One end of the belt that moves a 3D printer's head needs an adjustable anchor. A spring sets the tension at assembly, then the anchor is locked. The belt then pulls with up to 65 N: the 18 N it was set to and the motor's 47 N.

Datum: beam's centre line in the head's middle plane; x forward, y along the belt, z up; mm. The head has a shelf above the beam, z 15 to 22.8, ending at y 15.3 and with its rear face at x −12.5. That face has M2.5 threads at y ±12, z 19. A notch in the shelf, y −8.8 to 8.5 and up to z 20.3, houses the spring: 4.5 outside, axis z 17.8, from y −4 to the notch's right side. It pushes the anchor toward −y with 18 N.

The belt's end sits in a plastic block that lies against the anchor at y 22, with M2.5 screws at x ±8.4, z 19. The belt pulls at x 0, z 10.9. Take-up: 1.5 each way. The beam's top is z 13, and a cover starts at z 23. The rear is visible. 300,000 needed yearly.

The anchor must slide, take a spring and hold threads in very little height. I die-cast it in A380 and paint it black, because its rear shows.

It is an angle. A plate 3.5 mm thick slides on the shelf's rear face, guided by two screws in 6 x 2.9 mm slots, which give the 1.5 mm each way. Straight walls would grip the die's cores, so the slots have 1.5° of draft and open to 6.2 x 3.1 mm at the rear. Locked, the screws hold by friction. The spring still bears 18 N, which leaves them 47 N, or 23.5 N each. The belt runs 8.1 mm below them and turns the plate, which adds (65 x 8.1 - 18 x 1.2) / 24 = 21 N up or down at each. Together that is 31.5 N, and at a coefficient of 0.15 it needs 210 N of clamping each, which an M2.5 screw gives several times over.

A flange 5.1 mm thick reaches forward past the shelf's end and carries the belt block on two M2.5 threads. The belt pulls 12.5 mm from the plate, so the flange's root sees 65 x 12.5 / (7.7 x 5.1² / 6) = 24 MPa in bending. The thinner plate is weakest where its right slot passes the shelf's end with the anchor fully out. Its middle lies 14.25 mm from the belt, so it sees 65 x 14.25 / (5.4 x 3.5² / 6) = 84 MPa. The pull itself and its low line add 17 MPa there; A380 yields at about 160 MPa, so it holds. The flange stands 1.6 mm from the shelf, just beyond the take-up.

A tongue in the notch has a pocket for the spring's end, open above. The underside stays 1.2 mm over the beam, and the top at z 22.7 clears the cover.

CAD program (build123d, mm):

```python
"""X tensioner."""

import math
from collections import namedtuple
from build123d import *

DRAFT = 0.6
CAST_DRAFT = 1.5
PITCH = {2: 0.4, 2.5: 0.45, 3: 0.5, 4: 0.7, 6: 1}
CLEAR = {2: 2.4, 2.5: 2.9, 3: 3.4, 4: 4.5}
BEAM_H = 26
BELT_BLOCK_Y = 22
BELT_SCREWS = (-8.4, 0, 8.4)
BELT_SCREW_Z = 19
BEAM_GAP = 1.2  # under what runs along the beam
SHELF_END, SHELF_TOP, SLIDE_T, SLIDE_SCREWS, SLIDE_SPRING = -12.5, 22.8, 3.5, (-12, 12), (-4, 8.7, 17.8)  # spring: from, to, height
UP = (0, 0, 1)
FRONT = (1, 0, 0)
RIGHT = (0, 1, 0)
LEFT = (0, -1, 0)
Disc = namedtuple("Disc", "u v d")
Drilled = namedtuple("Drilled", "at way d depth tap blind sink", defaults=(False, False, 0))
SKETCH_AXES = {"x": (RIGHT, UP, FRONT), "y": (FRONT, UP, RIGHT), "z": (FRONT, RIGHT, UP)}


def rect(u0, u1, v0, v1, r=0):
    """A rectangle between two pairs of edges, as corners (u, v, radius)."""
    return [(u0, v0, r), (u1, v0, r), (u1, v1, r), (u0, v1, r)]


def around(u, v, length, width, r=0):
    """A rectangle about its middle."""
    return rect(u - length / 2, u + length / 2, v - width / 2, v + width / 2, r)


def sketch(outline, flip=1):
    """A disc, or a polygon whose corners (u, v) or (u, v, radius) are rounded."""
    with BuildSketch() as drawn:
        if isinstance(outline, Disc):
            with Locations((outline.u, flip * outline.v)):
                Circle(outline.d / 2)
        else:
            corners = [(Vector(c[0], flip * c[1]), c[2] if len(c) > 2 else 0) for c in outline]
            if sum(a.cross(b).Z for (a, _), (b, _) in zip(corners, corners[1:] + corners[:1])) < 0:
                corners.reverse()
            turns = []
            for k, (corner, r) in enumerate(corners):
                a, b = ((corners[(k + step) % len(corners)][0] - corner).normalized() for step in (-1, 1))
                half = math.radians(a.get_angle(b)) / 2
                turns.append((corner + a * (r / math.tan(half)), corner + (a + b).normalized() * (r / math.sin(half) - r), corner + b * (r / math.tan(half)), r))
            with BuildLine():
                for (start, middle, end, r), following in zip(turns, turns[1:] + turns[:1]):
                    if r:
                        ThreePointArc(start, middle, end)
                    if (following[0] - end).length > 1e-6:
                        Line(end, following[0])
            make_face()
    return drawn.face() if drawn.face().normal_at().Z > 0 else -drawn.face()


def prism(axis, start, end, outline, draft=0, edge=0, to=None):
    """An outline, in the two other coordinates, extruded from start to end; it narrows by the draft, or to a second outline, and its end is rounded by edge."""
    u, v, normal = map(Vector, SKETCH_AXES[axis])
    plane = Plane(normal * start, x_dir=u, z_dir=normal * math.copysign(1, end - start))
    flip, length = round(plane.y_dir.dot(v)), abs(end - start)
    with BuildPart() as tool:
        if to:
            loft([sketch(outline, flip), Pos(0, 0, length) * sketch(to, flip)], ruled=True)
        else:
            extrude(sketch(outline, flip), length, dir=UP, taper=draft)
        if edge:
            fillet(tool.faces().sort_by(Axis.Z)[-1].edges(), edge)
    return plane * tool.solid()


def pad(axis, start, end, *outlines, draft=0, edge=0):
    add([prism(axis, start, end, outline, draft, edge) for outline in outlines])


def pocket(axis, start, end, *outlines, draft=0, edge=0, to=None):
    """A pocket or hole that is open at start."""
    add([prism(axis, start, end, outline, draft, edge, to) for outline in outlines], mode=Mode.SUBTRACT)


def turned(profile, plane=Plane.XY, mode=Mode.ADD):
    """A profile of (radius, height), revolved about the plane's normal."""
    with BuildPart() as tool:
        revolve(Plane.XZ * sketch(profile), Axis.Z)
    add(plane * tool.solid(), mode=mode)


def drill_depth(hole):
    return hole.depth + (3 * PITCH[hole.d] if hole.tap and hole.blind else 0)


def drill(holes):
    """Drilled holes; a tapped one has the thread's major diameter, a blind one ends in the drill's point."""
    for hole in holes:
        r, core = hole.d / 2, (hole.d - PITCH[hole.d] if hole.tap else hole.d) / 2
        mouth = [(0, 0), (hole.sink / 2, 0), (r, hole.sink / 2 - r)] if hole.sink else [(0, 0), (r, 0)]
        run_out = [(core, hole.depth), (core, drill_depth(hole))] if hole.tap else []
        end = [*run_out, (0, drill_depth(hole) + 0.6 * core)] if hole.blind else [(0, hole.depth)]
        turned(mouth + [(r, hole.depth)] + end, Plane(hole.at, z_dir=hole.way), Mode.SUBTRACT)


SLIDE_FLANGE = 5
SLIDE_TAPS = [Drilled((x, BELT_BLOCK_Y, BELT_SCREW_Z), LEFT, 2.5, SLIDE_FLANGE + 0.2, True) for x in BELT_SCREWS[::2]]


def x_tensioner_casting():
    # it carries the right belt block; a spring draws it in with 18 N, and two screws in slots lock it
    (spring_y, _, spring_z), low, top, outer = SLIDE_SPRING, BEAM_H / 2 + BEAM_GAP, SHELF_TOP - 0.1, BELT_BLOCK_Y + 0.4
    with BuildPart() as slide:
        pad("x", SHELF_END, SHELF_END - SLIDE_T, rect(-17.5, outer, low, top, 1), draft=CAST_DRAFT)
        pad("x", SHELF_END, -SHELF_END, rect(BELT_BLOCK_Y - SLIDE_FLANGE - 0.1, outer, 15, top, 1), draft=DRAFT)
        pad("x", SHELF_END, 4, rect(spring_y - 3, spring_y + 3, low, spring_z + 2.4, 0.5), draft=DRAFT)
        pocket("x", SHELF_END - SLIDE_T, SHELF_END, *(around(y, BELT_SCREW_Z, 6.2, CLEAR[2.5] + 0.2, CLEAR[2.5] / 2 + 0.1) for y in SLIDE_SCREWS), draft=CAST_DRAFT)  # their cores draw to the rear
        pocket("z", top, spring_z - 2.4, rect(-2.5, 2.5, spring_y - 0.08, spring_y + 4), draft=DRAFT)
        pocket("y", outer + 1, BELT_BLOCK_Y, rect(SHELF_END - SLIDE_T - 1, 1 - SHELF_END, low - 1, top + 1))
    return slide.part


with BuildPart() as slide:
    add(x_tensioner_casting())
    drill(SLIDE_TAPS)

result = slide.part
```
